Please design the axle for the larger joints of a robot hand's fingers and thumb. It stays fixed in one link while the next link turns on it.

Measured from the middle of the joint, the fixed link's two walls have their inner faces at ±7.2 mm. They are 2 mm clear plastic and must be held at exactly that distance. The moving link has two ball bearings of 3 mm bore. On one side the bearing's outer face is always at 3.75 mm. On the other side a loose sleeve, a washer or a pulley's hub fills the gap to the wall, all but 0.05 mm of end play. The bearings are already in place when the axle goes in, and it must come out again for repair. Tightening the joint must not load the balls.

A tendon can put 80 N across the axle, nearly all at one end. The narrowest bearing is 2.5 mm wide and the widest 3 mm. Dry indoor air. Nine per hand, 90 a year.

The axle is also the distance piece between the walls. It is 14.4 mm long, and an M1.6 screw in each end clamps the walls to it and not to the bearings.

It is turned from 303 stainless, which machines well and needs no coating. The first 3.45 mm is a 4.2 mm collar that stops against the bearing's inner ring at 3.75 mm. The rest is 2.99 mm, so it slides through both bearings from one side and out again.

The threads are 3.8 mm deep, and their 1.25 mm core hole runs right through.

For strength I take all 80 N at the plain end, with the middle of a 3 mm bearing 4.95 mm inside the wall. That gives 80 × 4.95 = 396 N mm. On the drilled 2.99 mm section it makes 396/2.54 = 156 MPa, below the yield of 303.

The model, in FreeCAD:

```python
"""Axle."""

import FreeCAD as App
import Part
from FreeCAD import Vector

PITCH = {1.6: 0.35, 2: 0.4, 2.5: 0.45, 3: 0.5, 4: 0.7, 5: 0.8, 6: 1}
SLIDE = 0.01
FIRST_HALF = 7.2
DRUM_HALF = 3.75
JOINT_BEARING = (3, 6, 2.5)
AXLE_COLLAR = 4.2
Z = Vector(0, 0, 1)


def shaft(start, *steps, ease):
    """Profile of a stepped shaft with both ends chamfered; each step is (diameter, z where it ends)."""
    ends = [start, *(z for _, z in steps)]
    side = [(d / 2, z) for (d, _), a, b in zip(steps, ends, ends[1:]) for z in (a, b)]
    (first, _), (last, end) = side[0], side[-1]
    return [(0, start), (first - ease, start), (first, start + ease), *side[1:-1], (last, end - ease), (last - ease, end), (0, end)]


def spin(profile):
    """Revolves a list of (radius, z) about Z."""
    points = [Vector(r, 0, z) for r, z in profile]
    section = Part.Face(Part.makePolygon(points + points[:1]))
    return section.revolve(Vector(0, 0, 0), Z, 360)


half = FIRST_HALF
drum = DRUM_HALF

part = spin(shaft(-half, (AXLE_COLLAR, -drum), (JOINT_BEARING[0] - SLIDE, half), ease=0.2))
for side in (1, -1):
    part = part.cut(Part.makeCylinder(1.6 / 2, 3.8, Vector(0, 0, side * half), Vector(0, 0, -side)))
part = part.cut(Part.makeCylinder((1.6 - PITCH[1.6]) / 2, 2 * half, Vector(0, 0, -half), Z))

result = part
Part.show(result)
```
